This part closes a two-pin travel socket and must open only when both pins enter together.
- Datum: centre of the socket face; y is the direction of travel, z runs inward.
- Slots for flat blades at x ±6.35, 8.5 mm long (neutral, x positive) and 6.8 mm. Round pins enter at x ±9.3; in one module the openings reach x ±14.55. A polarised neutral blade is wider, so its corner arrives first.
- Space in the tray: 30.1 mm wide inside an 18.25 mm radius, z 1.5 to 10.85. Stops at y -4.3 and 13.2 near the centre. A slot on the centre line, 1.5 mm wide at the floor, runs through the rear stop to y 15.35 and lets a keel pass.
- Two ledges at x ±11.7, y 4.9 to 6.1, begin at z 10.45. They catch a tilted shutter.
- Guide rails 1.5 mm apart on the tray's floor.
- A 3 mm spring, axis at z 3.2, pushes toward negative y with 0.4 to 1.4 N.
- 5,000 openings; V-0; 600,000 a year.

Shut, the body spans y -4.3 to 4.6 and covers the 8.5 mm slot from end to end. The space leaves 8.6 mm of travel, which just clears it.

Each side has a ramp at 42 degrees, so two pins pressing inward drive the shutter sideways. The neutral ramp is set back 0.4 mm in the blade's lane, to allow for the wide blade's leading corner.

A central keel, 1.2 mm wide, runs on the tray's floor. One pin alone tips the shutter about it, and once a wing has dropped 0.45 mm a ledge can catch it. The face is sloped toward its ends to leave room for that tilt. The keel extends 2 mm behind the body, so the thrust of two pins can't tip it backward.

PA6 V0 slides well on the tray, with grease on the keel. It is injection moulded and cored from behind, to thin the thick ends of the ramps. A groove holds the spring.

CAD program (CadQuery, mm):

```python
"""Shutter."""

from math import radians, tan
import cadquery as cq

FACE = 1.5
DRAFT = 0.6
SLOT_STEP = 7.35
TRAY_R = 19.3
TRAY_WALL = 1.05
TRAY_TOP = 11.9
SHUTTER_X, SHUTTER_FRONT, SHUTTER_BACK, WING, TRAVEL = 14.7, -4.3, 4.6, 10, 8.6  # shut, it covers the longer slot from end to end
RAMP, TOE, SET_BACK = 42, 0.7, 0.4  # degrees; the neutral lane is set back by half of what a wide blade leads
HUB = 3
KEEL = 1.2
KEEL_BACK = 6.6
CORING = 2.6
SPRING_D = 3
SPRING_Z = FACE + 1.7
SPRING_FROM = SHUTTER_FRONT + 1.2
SIDES = (1, -1)


def lean(height, draft=DRAFT):
    return height * tan(radians(draft))


def draw(plan, z0, z1):
    """Extrudes the plan from z0 to z1, narrowing by the mould's draft."""
    prism = plan.extrude(abs(z1 - z0), taper=DRAFT)
    if z1 < z0:
        prism = prism.mirror("XY")
    return prism.translate((0, 0, z0))


def ribs(places, length, width, z0, z1):
    return draw(cq.Workplane("XY").pushPoints(places).rect(length, width), z0, z1)


def block(x0, x1, y0, y1, z0, z1):
    return ribs([((x0 + x1) / 2, (y0 + y1) / 2)], abs(x1 - x0), abs(y1 - y0), z0, z1)


top = FACE + 0.2
plan = (
    cq.Sketch()
    .push([(0, (SHUTTER_FRONT + SHUTTER_BACK) / 2)])
    .rect(2 * SHUTTER_X, SHUTTER_BACK - SHUTTER_FRONT)
    .reset()
    .push([(0, -TRAVEL)])  # open, its corners clear the tray's round wall
    .circle(TRAY_R - TRAY_WALL - 0.2, mode="i")
    .reset()
)
shutter = draw(cq.Workplane("XY").placeSketch(plan), WING, top)

lanes = ((-SHUTTER_X, -HUB, 0), (HUB, SHUTTER_X, 0), (HUB, SLOT_STEP + 0.3, SET_BACK))
for x0, x1, back in lanes:  # the ramps that the two pins press
    toe = WING - TOE + lean(back, RAMP)
    ramp = (
        cq.Workplane("YZ", origin=(x0, 0, 0))
        .polyline([(SHUTTER_FRONT, toe), (SHUTTER_FRONT, top), (SHUTTER_FRONT + lean(toe - top, 90 - RAMP), top)])
        .close()
        .extrude(x1 - x0)
    )
    shutter = shutter.cut(ramp)

# room to rock under a single pin
room = (
    cq.Workplane("XZ")
    .polyline([(HUB - 1, top), (SHUTTER_X, top), (SHUTTER_X, top + 0.8)])
    .close()
    .extrude(SHUTTER_X, both=True)
)
shutter = shutter.cut(room).cut(room.mirror("YZ"))

for z in (TRAY_TOP - TRAY_WALL, WING - CORING):  # the greased keel runs on behind the ramps, so that a plug's thrust can't tip it
    shutter = shutter.union(block(-KEEL / 2, KEEL / 2, SHUTTER_FRONT, KEEL_BACK, WING, z))
shutter = shutter.cut(ribs([(0, SPRING_FROM + 5)], SPRING_D + 0.4, 10, top, SPRING_Z + SPRING_D / 2 + 0.1))
shutter = shutter.cut(ribs([(side * 6.3, 1.25) for side in SIDES], 11, 3.5, WING, WING - CORING))

result = shutter
```
